Inside three sealed tubes, electronics ride on a folded sheet tray. Design the end piece that carries the tray; one serves both ends, 18 a year. Measure from the tube's axis and from the flange face it sits on.

- Tube bore: 88 mm, straying by 1.
- Flange: four M3 threads at 40 mm radius, at 30, 150, 225 and 315 degrees.
- Tray floor: underside 23 mm below the axis, 2 mm thick, screws at 13 mm either side, 13 mm from the flange.
- Tray sides: inner faces 36 mm out, one screw each, 10 mm above the axis and 11 mm from the flange.
- A leak probe, 10 by 8 and 6.5 high, is glued underneath, 14 mm from the flange, its tip 1.5 mm above the bore.

Cables pass through the middle. With the tube off, the rack hangs from one end with about 3.5 N·m. The inside is dry.

The outside is 86.5 mm, so it still enters a tube whose bore is 1 mm small. A 72 mm opening lets cables through and leaves a ring 5 mm thick for the four flange screws.

The hanging rack sets the rest. Its floor butts against the ring and its side screws pull, 33 mm above its underside. Each screw then carries 3.5 / 0.033 / 2 = 53 N in shear. Two lugs, 10 wide and 12 high, stand 11 mm out from the ring's inner edge to take them.

Below, a ledge 40 wide and 13 high carries the floor. Its underside is 36 mm below the axis, which puts the tip of the 6.5 mm probe 1.5 mm off the tube.

Lugs and ledge on a ring would waste much of a milled blank. I print it in PETG, flat and solid, with 2.3 mm pilot holes for 2.9 mm tapping screws.

CAD program (build123d, mm):

```python
"""Bulkhead. The tube's axis is z, which starts at the flange face and runs into the tube; y is up as installed."""

import math
from collections import namedtuple
from functools import cache
from build123d import *

Bore = namedtuple("Bore", "at along d depth tap seat fine ream", defaults=(0, None, 0, 0))
Turned = namedtuple("Turned", "outside inside grooves", defaults=((),))
FORE = (0, -1, 0)
UP = (0, 0, 1)


def sin(degrees):
    return math.sin(math.radians(degrees))


def cos(degrees):
    return math.cos(math.radians(degrees))


PITCH = {2.5: 0.45, 3: 0.5, 4: 0.7, 5: 0.8, 6: 1}
CLEAR = {2.5: 2.9, 3: 3.4, 4: 4.5, 5: 5.5, 6: 6.6}
PILOTS = {2.2: 1.7, 2.9: 2.3}
RACK_SCREWS = [(40 * cos(angle), 40 * sin(angle)) for angle in (30, 150, 225, 315)]
BULKHEAD, BULKHEAD_BORE, BULKHEAD_THICK, LEDGE, LEDGE_HIGH, LEDGE_SCREW = 86.5, 72, 5, 16, 13, (13, 13)
TRAY_WIDE = 76
TRAY_THICK = 2
TRAY_TOP = -21
TRAY_EAR = 39
LUG = (10, 12, 11)
LUG_SCREW = 6
LUG_X, LUG_Z = TRAY_WIDE / 2 - TRAY_THICK, TRAY_TOP - TRAY_THICK + TRAY_EAR - LUG[1] / 2


def outline(corners, plane=Plane.XY):
    """A polygon with its corners rounded or chamfered."""
    with BuildSketch(plane) as sketch:
        turn = sum(a[0] * b[1] - b[0] * a[1] for a, b in zip(corners, [*corners[1:], corners[0]]))
        Polygon(*[c[:2] for c in (corners if turn > 0 else corners[::-1])], align=None)
        for x, y, size in (c for c in corners if len(c) > 2):
            corner = sketch.vertices().sort_by_distance((x, y, 0))[0]
            fillet(corner, size) if size > 0 else chamfer(corner, -size)
    return sketch.sketch


def turn(shape):
    """Revolves a turned piece's section and cuts its grooves."""
    inside = list(shape.inside) or [(0, shape.outside[0][1]), (0, shape.outside[-1][1])]
    if inside[0][1] > shape.outside[0][1]:
        corners = [(0, shape.outside[0][1]), *shape.outside, *inside[::-1]]
    else:
        corners = [*shape.outside, *inside[::-1]]
    revolve(outline([(c[0] / 2, *c[1:]) for c in corners], Plane.XZ), Axis.Z)
    for d, z, wide in shape.grooves:
        groove(d, d + 20, z, wide)


def groove(inner, outer, z, high):
    revolve(outline([(inner / 2, z), (outer / 2, z), (outer / 2, z + high), (inner / 2, z + high)], Plane.XZ), Axis.Z, mode=Mode.SUBTRACT)


def core_of(hole):
    if hole.ream:
        return round(hole.d) - 0.2
    return round(hole.d - (hole.fine or PITCH[hole.d]), 2) if hole.tap else hole.d


@cache
def hole_shape(d, core, depth, tap, seat):
    steps = [*([seat] if seat else []), *([(d, tap)] if tap else []), *([(core, depth)] if tap < depth else [])]
    corners, z = [(0, -1)], -1
    for wide, end in steps:
        corners, z = [*corners, (wide / 2, z), (wide / 2, end)], end
    with BuildPart() as cutter:
        revolve(outline([*corners, (0, depth + 0.3 * core)], Plane.XZ), Axis.Z)
    return cutter.part


def drill(holes):
    """Holes with the drill's point; threads stand at their major diameter."""
    cutters = [Plane(h.at, z_dir=h.along).location * hole_shape(h.d, core_of(h), h.depth, h.tap or h.ream, h.seat) for h in holes]
    add(cutters, mode=Mode.SUBTRACT)


def block(x, y, z, mode=Mode.ADD):
    with Locations((sum(x) / 2, sum(y) / 2, sum(z) / 2)):
        Box(abs(x[1] - x[0]), abs(y[1] - y[0]), abs(z[1] - z[0]), mode=mode)


under = TRAY_TOP - TRAY_THICK
with BuildPart() as bulkhead:
    turn(Turned([(BULKHEAD, 0, -0.5), (BULKHEAD, BULKHEAD_THICK)], [(BULKHEAD_BORE, 0), (BULKHEAD_BORE, BULKHEAD_THICK)]))
    block((-28, 28), (under - 9, under), (0, BULKHEAD_THICK))
    block((-20, 20), (under - LEDGE_HIGH, under), (0, BULKHEAD_THICK + LEDGE))
    for s in (-1, 1):
        block((s * LUG_X, s * (LUG_X - LUG[0])), (LUG_Z - LUG[1] / 2, LUG_Z + LUG[1] / 2), (0, BULKHEAD_THICK + LUG[2]))
    drill([*(Bore((x, y, 0), UP, CLEAR[3], BULKHEAD_THICK) for x, y in RACK_SCREWS),
           *(Bore((s * LUG_X, LUG_Z, BULKHEAD_THICK + LUG_SCREW), (-s, 0, 0), PILOTS[2.9], LUG[0]) for s in (-1, 1)),
           *(Bore((s * LEDGE_SCREW[0], under, LEDGE_SCREW[1]), FORE, PILOTS[2.9], 10) for s in (-1, 1))])

result = bulkhead.part
```
